One of four arms that carry a drone's motors. Cables run through it.

Distances run along the arm from the hinge pin.
- Root: a socket with a 28.1 mm bore, whose usable depth runs from 34 to 76 mm. Two M4 screws enter at 58 mm, from above and below.
- Motor: its axis crosses at 434 mm. The arm rises 3° toward it, while the axis and the clamp's dowels stand upright, so they are 3° off square to the arm. A clamp with 28 mm grooves, 45 mm long, grips there. Its 4 mm dowels enter on top at 418 mm and below at 451 mm, and set the motor upright.
- Two 10 AWG supply leads and four thin ones enter at the root. The supply and signal leads must leave downward inside the clamp, which is open there for 25 mm. An oval rubber grommet, made for a 20 x 14 mm hole in a 1.5 mm wall, keeps them off the metal's edge.
- A lamp cap with a 28.1 mm bore slides 9 mm over the outer end. Its 2.9 mm tapping screw enters from below.
- Load: 140 N upward and 4.6 N m about the motor's axis.
- Low mass, outdoors. 800 a year.

Bending, a passage for cables and low mass all ask for a tube. Stock 6061 in 28 x 1.5 mm fits the socket with a bond gap and leaves a 25 mm bore. It is sawn to 438 mm, from 34 to 472 mm, so the lamp cap clears the clamp.

The worst section is at the root screws, whose 4.2 mm holes lie in the most stressed fibres. There 140 N × 0.376 m = 53 N m on 627 mm³ gives 84 MPa, about a third of yield, before counting the socket's help.

The leads leave by a slot 20 mm long and 14 mm wide, centred at 434 mm on the underside. A slot weakens a tube in twist, so it sits wholly within the clamp, which bridges it. The dowel holes are 4.1 mm, and the cap's pilot hole, 2.3 mm, is 4.5 mm from the end.

CAD program (CadQuery, mm):

```python
"""Arm tube. z from the hinge pin along the arm, +y its underside."""

import math
import cadquery as cq

TUBE_SCREW_Y = 58
ARM = 434
DIHEDRAL = 3
TUBE_D = 28
TUBE_WALL = 1.5
TUBE_START, TUBE_END = 34, 472
EXIT_Y, EXIT_SLOT = ARM, (20, 14)  # the leads leave the tube's underside inside the motor clamp, which bridges the slot
CLAMP_HALF = 20
DOWEL_LENGTH = 10
DOWEL_Y = -17.5
DOWEL_HOLE = 4.1
MOTOR_Z = ARM * math.tan(math.radians(DIHEDRAL)) + CLAMP_HALF
LAMP_SCREW_Z = -4.5
LAMP_PILOT = 2.3
ALONG_TUBE = cq.Location((0, 0, 0), (1, 0, 0), DIHEDRAL - 90)  # z along the arm tube, y downward
CLAMP_HALVES = [cq.Location((0, 0, -CLAMP_HALF), (1, 0, 0), a) for a in (0, 180)]  # from the motor's underside
DOWEL_SEATS = [
    ALONG_TUBE.inverse * cq.Location((0, ARM, MOTOR_Z)) * half * cq.Location((0, DOWEL_Y, TUBE_D / 2))
    for half in CLAMP_HALVES
]  # on the tube

tube = (
    cq.Workplane("XY", origin=(0, 0, TUBE_START))
    .circle(TUBE_D / 2)
    .circle(TUBE_D / 2 - TUBE_WALL)
    .extrude(TUBE_END - TUBE_START)
)

tube_screw = (
    cq.Workplane("XZ", origin=(0, 0, TUBE_SCREW_Y))
    .circle(4.2 / 2)
    .extrude(TUBE_D / 2 + 1, both=True)
)
lamp_pilot = (
    cq.Workplane("XZ", origin=(0, TUBE_D / 2, TUBE_END + LAMP_SCREW_Z))
    .circle(LAMP_PILOT / 2)
    .extrude(3, both=True)
)
tube = tube.cut(tube_screw).cut(lamp_pilot)

for seat in DOWEL_SEATS:
    tube = tube.cut(cq.Workplane(cq.Plane(seat)).circle(DOWEL_HOLE / 2).extrude(DOWEL_LENGTH / 2, both=True))

exit_slot = cq.Workplane("XZ", origin=(0, 0, EXIT_Y)).slot2D(*EXIT_SLOT, angle=90).extrude(-TUBE_D)
tube = tube.cut(exit_slot)

result = tube
```
